Please cover the muffler so that nobody burns a hand on it from above or from the machine's outer side. The can lies level, 140 mm across and 382 long, with a 160 mm rim at each end. Use its axis and its rear face as datum.

On the outer side it has two bosses tapped M6, 51 and 341 from the rear face and 25 below the axis. Their faces stand 83.5 from the axis. On the engine side a 40 mm tail pipe leaves the can, centred 30 below the axis and 71 from the rear face, and turns up 128 from the axis; the inlet pipe comes up lower on the same side.

Heat must get out. Any openings must keep fingers off the can's body to ISO 13857. The shield shakes with the engine. 150 a year.

Only the top and the outer side need covering, so the shield is a half cylinder with one straight leg. It is cut and perforated flat by laser from 1.5 mm DC01, then rolled to 83.5 inside radius, which brings the leg flat against the two bosses. Two 6.6 mm holes in the leg take the outer screws.

On the engine side it ends level with the axis. The tail pipe's top is 10 below that, so it needs no cut-out. This edge is screwed down too. Held by the outer screws alone, the half cylinder would swing at about 18 Hz, which the engine meets near 1100 rpm each time it runs up, and the rims are only 3.5 away. Held at both edges it is an arch and swings about five times as fast, beyond the engine's speed. The muffler's designer is asked for two more M6 bosses on this side, 131 and 341 from the rear face and 16 above the axis. They point straight out from the axis, 11° above level, and their faces are 18 across and stand at 83, which just fits inside the 83.5 radius. The engine isn't to run with the shield on until the can has them. Two more 6.6 mm holes match them. The leg on the outer side runs 82 down, 2 past the lowest point of the rims. A leg of 72 would pass only the can's body and leave 8 of the rims showing under it. The length is 390, which covers both rims.

Heat leaves through rows of 8 × 7 mm windows. Their outer face is 15 from the can, the distance ISO 13857 asks for square openings up to 8. The rows stop short of the end rims, where the gap is only 5. The webs between windows are about 6 mm.

CAD program (build123d, mm):

```python
"""Heat shield. About the muffler's axis: x runs forward along it, with the can's rear face at x = -661; the outer side is at -y, and z is up."""

import math
from build123d import *

X, Y, Z = Vector(1, 0, 0), Vector(0, 1, 0), Vector(0, 0, 1)
CLEAR = {4: 4.5, 5: 5.5, 6: 6.6, 8: 9, 10: 11, 12: 13.5, 16: 17.5, 24: 26}  # ISO 273, medium
MUFFLER = (-240, 925)
MUFFLER_X = (-665, -275)
SHIELD_R = 85
SHIELD_T = 1.5
SHIELD_BOLTS = [(-610, 900), (-320, 900)]
ENGINE_SIDE_BOLTS, ENGINE_SIDE_RISE = (-530, -320), 11  # places along x, and degrees above level, of the muffler's bosses on that side


def at(x, y, z, way=Z, turn=0):
    """A place whose z axis points along way."""
    way = Vector(way).normalized()
    return Plane((x, y, z), Y if abs(way.X) > 0.99 else X - way * way.X, way).location * Rot(0, 0, turn)


def polygon(points, radii):
    """A flat face through the points, each corner rounded by its radius."""
    corners = []
    for k, (p, r) in enumerate(zip(points, radii)):
        u, v = (points[k - 1] - p).normalized(), (points[(k + 1) % len(points)] - p).normalized()
        half = math.radians(u.get_angle(v)) / 2
        corners.append((p + u * r / math.tan(half), p + (u + v).normalized() * (r / math.sin(half) - r), p + v * r / math.tan(half)) if r else (p,))
    edges = []
    for corner, following in zip(corners, corners[1:] + corners[:1]):
        edges += [Edge.make_three_point_arc(*corner)] if len(corner) > 1 else []
        edges.append(Edge.make_line(corner[-1], following[0]))
    return Face(Wire(edges))


def profile(corners):
    """A face from corners (x, y) or (x, y, radius)."""
    face = polygon([Vector(c[0], c[1]) for c in corners], [c[2] if len(c) > 2 else 0 for c in corners])
    return face if face.normal_at().Z > 0 else -face


def outline(*corners, mode=Mode.ADD):
    add(profile(corners), mode=mode)


def holes(d, *places):
    with Locations(*places):
        Circle(d / 2, mode=Mode.SUBTRACT)


def bore(d, depth, *places):
    """Holes that run from each place against its z axis, as a screw does."""
    add([Solid.make_cylinder(d / 2, depth).moved(p * Pos(0, 0, -depth)) for p in places], mode=Mode.SUBTRACT)


rear, front = MUFFLER_X
with BuildPart() as shield:
    with BuildSketch(Plane.YZ.offset(rear)):
        Circle(SHIELD_R)
        holes(2 * (SHIELD_R - SHIELD_T), (0, 0))
        outline((-100, 0), (100, 0), (100, -100), (-100, -100), mode=Mode.SUBTRACT)
        outline((-SHIELD_R, 0), (-SHIELD_R, -82), (SHIELD_T - SHIELD_R, -82), (SHIELD_T - SHIELD_R, 0))  # the leg hides the can's rims
    extrude(amount=front - rear)
    add([Solid.make_box(8, 7, 10, Plane((x - 4, -3.5, SHIELD_R - 6))).moved(Rot(angle, 0, 0)) for x in range(rear + 20, front - 15, 14) for angle in range(-65, 72, 9)], mode=Mode.SUBTRACT)
    bore(CLEAR[6], SHIELD_T, *[at(x, -SHIELD_R, z - MUFFLER[1], -Y) for x, z in SHIELD_BOLTS])
    bore(CLEAR[6], 3 * SHIELD_T, *[Rot(ENGINE_SIDE_RISE, 0, 0) * at(x, SHIELD_R + SHIELD_T, 0, Y) for x in ENGINE_SIDE_BOLTS])  # right through the curved sheet

result = shield.part
```
